Behind a battery module's bezel a latch slider moves 8 mm up. One bracket must back it, stop it, and carry a switch and a lamp. 8,000 a year. In mm: x from the module's inboard side, y rearward from the rack face, z from half height.

- Support: a steel wall, front face y = 27, 3.4 holes at x = 40.5, z = -10 and 7.
- Slider: back face y = -2.7, needs 0.2 play. Its finger, x = 22.5 to 32 and ending at y = 11.5, comes to rest at z = 17 under 3.6 N.
- Lock bit on the slider: 5.94 x 2.5, at x = 20, z = 0, reaching back to y = -0.7. Upright it must rise the full 8; lying across, hardly at all.
- Microswitch, 6.4 thick, mounted against x = 30.5 on its inboard side: M2 screws at y = 6.75 and 16.25, z = 6.9.
- Snap-in lamp for a 6.4 hole, facing outboard: seat x = 48.4, y = 11, z = 0.

All five jobs lie on planes square or parallel to each other, so one strip of 1.2 mm galvanised steel, 31 mm high, does them with three bends. A progressive die suits 8,000 a year.

The web stands 0.2 mm behind the slider. It has a keyhole: a 6.2 mm circle with a slot 4.4 mm wide running upward. The bit is 2.5 mm thick, so upright it passes along the slot. Lying across it is 5.94 mm long and jams after 0.3 mm.

The next leg carries the microswitch on its inboard face. A lug on the same leg rises to z = 17 and stops the slider's finger, so switch and stop share one piece of metal and their heights stay matched. The foot lies on the wall, and the last leg turns forward again with the lamp's 6.4 mm hole.

The two M3 and two M2 threads are in drawn collars, as 1.2 mm of sheet alone gives too few turns.

The model, in FreeCAD:

```python
"""Latch bracket. Backs the slider and carries the latch switch and the lamp. The slider's finger rests on its lug, beside the switch.
The lock's bit passes along its keyhole only when turned upright."""

import math
import FreeCAD as App
import Part
from FreeCAD import Vector

LEFT = Vector(-1, 0, 0)
RIGHT = Vector(1, 0, 0)
REAR = Vector(0, 1, 0)
SIDES = (1, -1)
SHEET = 1.2
CASE = 1
FRONT_WALL_Y = 28
BEZEL_WALL = 1.8
PLATE_Y = -7
PLATE_T = 0.8
SEAT_Y = PLATE_Y + PLATE_T
BEZEL_BACK_Y = SEAT_Y + BEZEL_WALL
KNOB_X = 20
LATCH_TRAVEL = 8
SLIDER_T = 1.5
SLIDER_Z = (-17, 15.5)
SLIDE_PLAY = 0.2
SLIDER_Y = BEZEL_BACK_Y + SLIDE_PLAY
FINGER_Z = SLIDER_Z[1] + SLIDER_T
BRACKET_X, BRACKET_Z = (11, 30.5, 48.4), (-17, 14)  # web's end, leg's inner face, the face that carries the lamp
BRACKET_SCREW_X, BRACKET_SCREW_ZS = 40.5, (-10, 7)
BRACKET_Y = SLIDER_Y + SLIDER_T + SLIDE_PLAY
REST_Y = (4, 11)
KEYHOLE_D = 6.2
KEYHOLE_W = 4.4
MICRO_T = 6.4
MICRO_HOLES = 9.5
LEVER_AT = (-8.6, 7.6)
LEVER_T = 0.3
LEVER_SLOPE, LEVER_PRESSED = 12.5, 9.3  # so pressed, its tip is 0.5 past the point where it switches and 0.3 short of its stop
ADJUSTER_TIP_D = 2.3
ADJUSTER_TIP_Z = FINGER_Z - 1.5
ADJUSTER_REACH = 14.5
LEVER_RISE = (ADJUSTER_REACH + ADJUSTER_TIP_D / 2) * math.tan(math.radians(LEVER_SLOPE - LEVER_PRESSED))
MICRO_Y, MICRO_Z = 11.5, ADJUSTER_TIP_Z - LEVER_AT[1] - LEVER_RISE - LEVER_T / 2
LAMP_Y = 11
LAMP_D = 6.4
LAMP_LEG_Y = 5
COLLAR_H = {2: 0.8, 3: 1.1}  # by thread size


def span(pair):
    return pair[1] - pair[0]


BRACKET_SCREWS = [Vector(BRACKET_SCREW_X, FRONT_WALL_Y, z) for z in BRACKET_SCREW_ZS]
MICRO_SCREWS = [Vector(BRACKET_X[1] - MICRO_T, MICRO_Y - s * MICRO_HOLES / 2, MICRO_Z) for s in SIDES]
LAMP = Vector(BRACKET_X[2], LAMP_Y, 0)


def rounds(spots, out, d, z0, z1):
    """A cylinder at each spot from z0 up to z1 along out."""
    return [Part.makeCylinder(d / 2, z1 - z0, p + out * z0, out) for p in spots]


def collars(sheet, spots, out, under, t, d=3):
    """Extruded and tapped collars, in a sheet that lies so far under the spots."""
    sheet = sheet.fuse(rounds(spots, out, d + t, -under - t - COLLAR_H[d], -under - t))
    return sheet.cut(rounds(spots, out, d, -under - t - COLLAR_H[d], -under))


def corner_arc(p, a, b, r):
    """An arc that rounds the square corner p, between the directions a and b of its sides."""
    return Part.Arc(p + a * r, p + (a + b) * (r * (1 - math.sqrt(0.5))), p + b * r).toShape()


def rounded_face(corners, radii):
    """A face with square corners, each rounded to its radius, or sharp where that is 0."""
    arcs, ends = [], []
    for i, (p, r) in enumerate(zip(corners, radii)):
        a = (corners[i - 1] - p).normalize()
        b = (corners[(i + 1) % len(corners)] - p).normalize()
        arcs.append(corner_arc(p, a, b, r) if r else None)
        ends.append((p + a * r, p + b * r))
    edges = []
    for i, arc in enumerate(arcs):
        edges.append(Part.LineSegment(ends[i - 1][1], ends[i][0]).toShape())
        if arc:
            edges.append(arc)
    return Part.Face(Part.Wire(edges))


start, leg, end = BRACKET_X
foot = FRONT_WALL_Y - CASE - SHEET

# bent sheet: the two faces of its section, with SHEET as the radius inside each bend
near = [(start, BRACKET_Y), (leg + SHEET, BRACKET_Y), (leg + SHEET, foot), (end - SHEET, foot), (end - SHEET, LAMP_LEG_Y)]
far = [(start, BRACKET_Y + SHEET), (leg, BRACKET_Y + SHEET), (leg, foot + SHEET), (end, foot + SHEET), (end, LAMP_LEG_Y)]
near_radii = [0, 2 * SHEET, SHEET, SHEET, 0]
far_radii = [0, SHEET, 2 * SHEET, 2 * SHEET, 0]
section = rounded_face([Vector(x, y, BRACKET_Z[0]) for x, y in near + far[::-1]], near_radii + far_radii[::-1])
bracket = section.extrude(Vector(0, 0, span(BRACKET_Z)))

# keyhole
r, w = KEYHOLE_D / 2, KEYHOLE_W / 2
neck = math.sqrt(r ** 2 - w ** 2)
top = LATCH_TRAVEL + r
tip = SHEET / 2
up, down = Vector(0, 0, 1), Vector(0, 0, -1)
keyhole = Part.Wire([
    Part.LineSegment(Vector(KNOB_X + w, BRACKET_Y, neck), Vector(KNOB_X + w, BRACKET_Y, top - tip)).toShape(),
    corner_arc(Vector(KNOB_X + w, BRACKET_Y, top), down, LEFT, tip),
    Part.LineSegment(Vector(KNOB_X + w - tip, BRACKET_Y, top), Vector(KNOB_X - w + tip, BRACKET_Y, top)).toShape(),
    corner_arc(Vector(KNOB_X - w, BRACKET_Y, top), RIGHT, down, tip),
    Part.LineSegment(Vector(KNOB_X - w, BRACKET_Y, top - tip), Vector(KNOB_X - w, BRACKET_Y, neck)).toShape(),
    Part.Arc(Vector(KNOB_X - w, BRACKET_Y, neck), Vector(KNOB_X, BRACKET_Y, -r), Vector(KNOB_X + w, BRACKET_Y, neck)).toShape(),
])
bracket = bracket.cut(Part.Face(keyhole).extrude(REAR * SHEET))

# lug
lug = [Vector(leg, y, z) for y, z in ((REST_Y[0], 0), (REST_Y[1], 0), (REST_Y[1], FINGER_Z), (REST_Y[0], FINGER_Z))]
bracket = bracket.fuse(rounded_face(lug, [SHEET] * 4).extrude(RIGHT * SHEET)).removeSplitter()

bracket = collars(bracket, MICRO_SCREWS, LEFT, MICRO_T, SHEET, 2)
bracket = collars(bracket, BRACKET_SCREWS, REAR, CASE, SHEET)
bracket = bracket.cut(rounds([LAMP], RIGHT, LAMP_D, -SHEET, 0))

result = bracket.removeSplitter()
Part.show(result)
```
